Background: a slope mower has a tube cage, and on each side its lower front corner leaves a gap through which a hand or a branch could reach the belt drive. A guard must close it.

Requirements, in mm rearward and up from the corner where the tube's centre lines would cross:

- The cage tube is 30 mm thick. One run goes straight rearward for 246 mm, the other rises rearward at 66°. The bend between them has a 75 mm centre-line radius.
- Cover the area from the tube to a line from (170, 30) to (590, 275), up to 285 high.
- A moving track runs 21 mm outboard of the tube's centre plane.
- Air must pass. No fingertip may reach 5 mm beyond the guard.
- Brush, stones and hosing.
- 400 a year, the same part for left and right.

With a track only 21 mm away, the guard has to be nearly flat, so I put it in the tube's centre plane. It is 1.2 mm S235, laser cut and welded along both tube runs. Its corner is rounded to 60 mm, which follows the inside of the bend: 75 − 15.

The holes are 5.5 mm. For round openings between 4 and 6 mm, ISO 13857 asks 5 mm of distance to the danger, which the brief allows. At a staggered 10 mm pitch they open 27% of the perforated area.

They lie in three fields with solid strips between them and plain margins round the edge. The strips keep the thin sheet stiffer than an all-over pattern would, and the margins give the weld solid metal. With both faces alike, the part fits either side.

A 12 mm square bar of S235 forms the whole sloping free edge. The sheet alone would be too limp: its rear end stands about 450 mm from the welds, and 5 N there would bend it some 25 mm, so a hand or a branch could push it aside. The bar is stitch-welded to the sheet's edge and welded to the lower tube run. Even without the sheet's help, as a cantilever 525 mm long, it bends 50 × 525³ / (3 × 210,000 × 1728) = 6.6 mm under 50 N at its end. It lies in the sheet's middle plane and stands out 6 mm from it on each side, which leaves 15 mm to the track and keeps the part the same for left and right. It adds about 0.5 kg.

The part in CadQuery (millimetres):

```python
"""Side guard, lying flat: x runs rearward and y up. The brief's corner is at (-168, 197)."""

import math
import cadquery as cq

EDGE_BREAK = 0.3  # brushes break the cut edges of large sheets; small pieces are tumbled instead
TUBE_D = 30
TUBE_R = 75
RAIL = [(78, 197), (-168, 197), (9, 599), (432, 740), (650, 674), (795, 470), (795, 275)]
GUARD_T, GUARD_HOLE, GUARD_PITCH = 1.2, 5.5, 10
GUARD_EDGE, GUARD_TOP = [(-14, 212), (430, 466)], 490
GUARD_BAR = 12  # the square bar that forms the free edge, in the sheet's middle plane
GUARD_FIELDS = [
    [(-22, 228), (76, 286), (-62, 352), (-96, 268), (-70, 228)],
    [(98, 304), (128, 322), (128, 474), (-8, 474), (-52, 370)],
    [(158, 340), (312, 428), (312, 474), (158, 474)],
]


def beside(start, end, gap):
    """The line that runs gap to the right of start to end."""
    step = cq.Vector(end[1] - start[1], start[0] - end[0]).normalized() * gap
    return (start[0] + step.x, start[1] + step.y), (end[0] + step.x, end[1] + step.y)


def crossing(first, second):
    a, b, c, d = (cq.Vector(p) for p in (*first, *second))
    point = a + (b - a) * ((c - a).cross(d - c).z / (b - a).cross(d - c).z)
    return point.x, point.y


def level(z):
    return (0, z), (1, z)


def shifted(points, gap):
    """The polyline that runs gap to the right of points."""
    lines = [beside(a, b, gap) for a, b in zip(points, points[1:])]
    return [lines[0][0], *(crossing(a, b) for a, b in zip(lines, lines[1:])), lines[-1][1]]


def field(outline, pitch):
    """The middles of the holes that fill a convex anticlockwise outline."""
    rise = pitch * math.sqrt(3) / 2
    edges = list(zip(outline, outline[1:] + outline[:1]))
    (x0, x1), (y0, y1) = ((min(v), max(v)) for v in zip(*outline))
    grid = [
        (x0 + (i + (j % 2) / 2) * pitch, y0 + j * rise)
        for j in range(int((y1 - y0) / rise) + 1)
        for i in range(int((x1 - x0) / pitch) + 1)
    ]
    return [
        p
        for p in grid
        if all((cq.Vector(b) - cq.Vector(a)).cross(cq.Vector(p) - cq.Vector(a)).z > -1e-6 for a, b in edges)
    ]


def upright(point):
    """Selects the upright edge at a corner of the sheet or the bar."""
    return cq.selectors.NearestToPointSelector((*point, GUARD_T / 2))


def opening(diameter, thickness, edge):
    """A round hole through a sheet, broken at both mouths."""
    wall, mouth = diameter / 2, diameter / 2 + edge
    return (
        cq.Workplane("XZ")
        .polyline([(0, 0), (mouth, 0), (wall, edge), (wall, thickness - edge), (mouth, thickness), (0, thickness)])
        .close()
        .revolve(360, (0, 0, 0), (0, 1, 0))
    )


_, corner, top = shifted(RAIL[:3], TUBE_D / 2)
foot, rear = level(GUARD_EDGE[0][1]), (GUARD_EDGE[1], (GUARD_EDGE[1][0], GUARD_TOP))
seam = [crossing(beside(*GUARD_EDGE, -GUARD_BAR), line) for line in (foot, rear)]  # the sheet ends here, welded to the bar
outline = [*seam, (GUARD_EDGE[1][0], GUARD_TOP), crossing((corner, top), level(GUARD_TOP)), corner]
middles = [p for f in GUARD_FIELDS for p in field(f, GUARD_PITCH)]

hole = opening(GUARD_HOLE, GUARD_T, EDGE_BREAK).val()
holes = cq.Workplane("XY").pushPoints(middles).eachpoint(lambda loc: hole.moved(loc))

sheet = (
    cq.Workplane("XY")
    .polyline(outline)
    .close()
    .extrude(GUARD_T)
    .edges(upright(outline[2]))
    .fillet(6)
    .edges(upright(corner))
    .fillet(TUBE_R - TUBE_D / 2)
    .faces("|Z")
    .edges()
    .chamfer(EDGE_BREAK)
    .cut(holes)
)

# its foot is cut level, to stand on the lower tube run
bar = (
    cq.Workplane("XY", origin=(0, 0, (GUARD_T - GUARD_BAR) / 2))
    .polyline([*GUARD_EDGE, *seam[::-1]])
    .close()
    .extrude(GUARD_BAR)
    .edges(upright(GUARD_EDGE[1]))
    .fillet(6)
)

result = sheet.union(bar)
```
